In a hydraulic rock drill this housing holds the gears that turn the steel with 625 Nm, and their front bearings. From the chuck's axis and the housing's rear face: a gear of 120 mm, an idler of 60 mm at 85 mm and a pinion of 57.5 mm at 138.75 mm to the side run in the first 52 mm. Ahead of them sit a 110 × 23.75 mm taper bearing with a 0.5 mm shim, the idler's 30 mm axle and the pinion's 32 × 20 mm needle bearing. The steel's shank runs through along the chuck's axis, at the rear as a 44 mm hexagon and ahead of that 38 mm round. A loose 76 mm ring starts 102 mm in, and the next housing joins at 146 mm. Four M16 studs on a 110 mm square clamp the stack, two 10 mm dowels at 112 mm to the side, 48 mm up and down, align it, and oil mist must pass forward to an 8 mm hole in the next housing, 32.5 mm up and 32.5 mm to the side away from the pinion. Percussion shakes it all; 40 a year.

Bearings and gears share one block so that their centres come from one clamping. At 40 a year it is milled from flame-cut 42CrMo4 plate, which withstands percussion and needs no pattern.

The body is a 150 mm square with 18 mm bevels, and a lobe with corners of 48 mm radius covers the pinion. Three overlapping pockets, 52 mm deep, clear each gear's tips by 3 mm. The largest, 126 mm, leaves 12 mm of side wall and about 6 mm to the stud holes.

From the pockets' floor go the bearing seat, 109.95 mm for a press fit, a 20 mm deep hole for the idler's axle and one of 32 mm for the needle bearing. A 66 mm bore widens to 76 mm from the front, and that step stops the loose ring. An 8 mm hole carries the oil mist on.

The taper bearing's cage stands out behind the outer ring and needs 4 mm of free room there. On a flat floor it could rub, as the shim alone leaves only 0.5 mm. So the seat's floor has a recess 98 mm across and 4 mm deep, which still leaves the ring a shoulder 6 mm wide. The shim's designer is asked for a hole of 98 mm in place of 94 mm, which would reach 2 mm into that room all round.

The model, in FreeCAD:

```python
"""Gear housing. x runs forward along the chuck's axis, y toward the pinion and z up; the rear face lies at x = -46."""

import math
import FreeCAD as App
import Part
from FreeCAD import Vector


def grid(du, dv, u=0, v=0):
    """Four places at the corners of a rectangle."""
    return [(u + a * du / 2, v + b * dv / 2) for a in (-1, 1) for b in (-1, 1)]


def ring(d, count, start=0, u=0, v=0):
    """Places evenly spaced on a pitch circle."""
    turns = [math.radians(start + 360 * k / count) for k in range(count)]
    return [(u + d / 2 * math.cos(a), v + d / 2 * math.sin(a)) for a in turns]


DRILL_HALF, DRILL_BORE = 75, 76
GEARBOX_X = -46
FLUSH_X = 100
SIDE_BOLTS = grid(110, 110)
MODULE = 2.5
GEAR_TEETH = 46
IDLER_TEETH = 22
PINION_TEETH = 21
IDLER_Y = MODULE * (GEAR_TEETH + IDLER_TEETH) / 2
PINION_Y = IDLER_Y + MODULE * (IDLER_TEETH + PINION_TEETH) / 2
GEAR_POCKET = 52
BEARING_D = 110
BEARING_T = 23.75
BEARING_SEAT = BEARING_D - 0.05
BEARING_SHIM = 0.5
CAGE_ROOM = (98, 4)  # diameter and depth
IDLER_AXLE = 30
GEARBOX_DOWELS = [(112, -48), (112, 48)]
GEARBOX_DOWEL = (10, 80)
DOWEL_SEAT = 15
STOP_RING_X = FLUSH_X - 44
SHANK_ROOM = 66
MIST_WAY = ring(92, 1, 135)[0]
MIST_WAY_D = 8


def drill_outline(lobe):
    """Section of a drill housing: a square with bevelled corners, with a lobe for the gears."""
    h, c = DRILL_HALF, 18

    def at(u, v):
        return Vector(GEARBOX_X, u, v)

    def on_lobe(angle, side):
        """A point on the lobe's lower (side = -1) or upper (side = 1) round."""
        return at(PINION_Y + lobe * math.cos(angle), side * (20 + lobe * math.sin(angle)))

    # the lobe's flanks run from the square's corners tangent to its rounds
    du, dv = PINION_Y - h, 20 - (h - c)
    tangent = math.atan2(dv, du) + math.acos(-lobe / math.hypot(du, dv))
    body = Part.makePolygon([
        on_lobe(tangent, 1),
        at(h, h - c), at(h - c, h), at(c - h, h), at(-h, h - c),
        at(-h, c - h), at(c - h, -h), at(h - c, -h), at(h, c - h),
        on_lobe(tangent, -1),
    ])
    lower = Part.Arc(on_lobe(tangent, -1), on_lobe(tangent / 2, -1), on_lobe(0, -1)).toShape()
    end = Part.LineSegment(on_lobe(0, -1), on_lobe(0, 1)).toShape()
    upper = Part.Arc(on_lobe(0, 1), on_lobe(tangent / 2, 1), on_lobe(tangent, 1)).toShape()
    return Part.Face(Part.Wire(body.Edges + [lower, end, upper]))


def bore(shape, d, start, end, *places):
    """Cut round holes along x, at places in y and z."""
    for y, z in places or [(0, 0)]:
        shape = shape.cut(Part.makeCylinder(d / 2, end - start, Vector(start, y, z), Vector(1, 0, 0)))
    return shape


def make_gear_housing():
    floor = GEARBOX_X + GEAR_POCKET
    part = drill_outline(lobe=48).extrude(Vector(FLUSH_X - GEARBOX_X, 0, 0))
    part = bore(part, SHANK_ROOM, GEARBOX_X, FLUSH_X)
    part = bore(part, 17, GEARBOX_X, FLUSH_X, *SIDE_BOLTS)
    for y, teeth in ((0, GEAR_TEETH), (IDLER_Y, IDLER_TEETH), (PINION_Y, PINION_TEETH)):
        part = bore(part, MODULE * (teeth + 2) + 6, GEARBOX_X, floor, (y, 0))
    part = bore(part, BEARING_SEAT, floor, floor + BEARING_T + BEARING_SHIM)
    part = bore(part, CAGE_ROOM[0], floor + BEARING_T, floor + BEARING_T + BEARING_SHIM + CAGE_ROOM[1])  # the bearing's cage stands out behind its outer ring
    part = bore(part, DRILL_BORE, STOP_RING_X, FLUSH_X)
    part = bore(part, MIST_WAY_D, floor, FLUSH_X, MIST_WAY)
    part = bore(part, GEARBOX_DOWEL[0], GEARBOX_X, GEARBOX_X + DOWEL_SEAT, *GEARBOX_DOWELS)
    part = bore(part, IDLER_AXLE, floor, floor + 20, (IDLER_Y, 0))
    part = bore(part, 32, floor, floor + 24, (PINION_Y, 0))
    return part.removeSplitter()


result = make_gear_housing()
Part.show(result)
```
